Wires pass down the middle of a robot's vertical joint, where a hollow drive shaft spins around them at up to 2,500 rpm. This part keeps the wires off that shaft. Depths are measured downward from the top of the turning floor, on the joint's axis.

- The floor has a hub 10 mm deep, whose hole will be bored to suit the part. The part turns with it, ±175°.
- Spinning shaft and pulley: 29 mm bore, from 11 to 75.5 mm depth.
- A fixed rubber grommet begins at 80.5 mm depth.
- Wires: a bundle up to 19 mm across, guided by a rubber bush at the upper end. They are free to twist and slide.
- Nothing may chafe the insulation.
- Dry, indoors; 200 a year.

The wires need a smooth wall that never touches the spinning bore. A tube of 26 mm outside diameter leaves 1.5 mm all round inside the 29 mm shaft. With a 1.5 mm wall its bore is 23 mm, which leaves 2 mm of rubber around a 19 mm bundle.

It is 78 mm long. That covers the pulley's lower face by 2.5 mm and stays 2.5 mm above the fixed grommet. The top 10 mm are bonded into the hub, and the rest hangs free.

Polycarbonate is tough and does not conduct, so worn insulation would not make the tube live. It comes as stock tube, so it is simply sawn to length. Tumbling then rounds the cut ends, where moving wires would otherwise meet a sharp edge.

The model, in OpenSCAD:

```openscad
// Waist cable tube.

$fn = 96;

eps = 0.01;

// outside, wall, length
waist_tube = [26, 1.5, 78];

module make_tube(outside, wall, length) {
    difference() {
        cylinder(h = length, r = outside / 2);
        translate([0, 0, -eps])
            cylinder(h = length + 2 * eps, r = outside / 2 - wall);
    }
}

make_tube(waist_tube[0], waist_tube[1], waist_tube[2]);
```
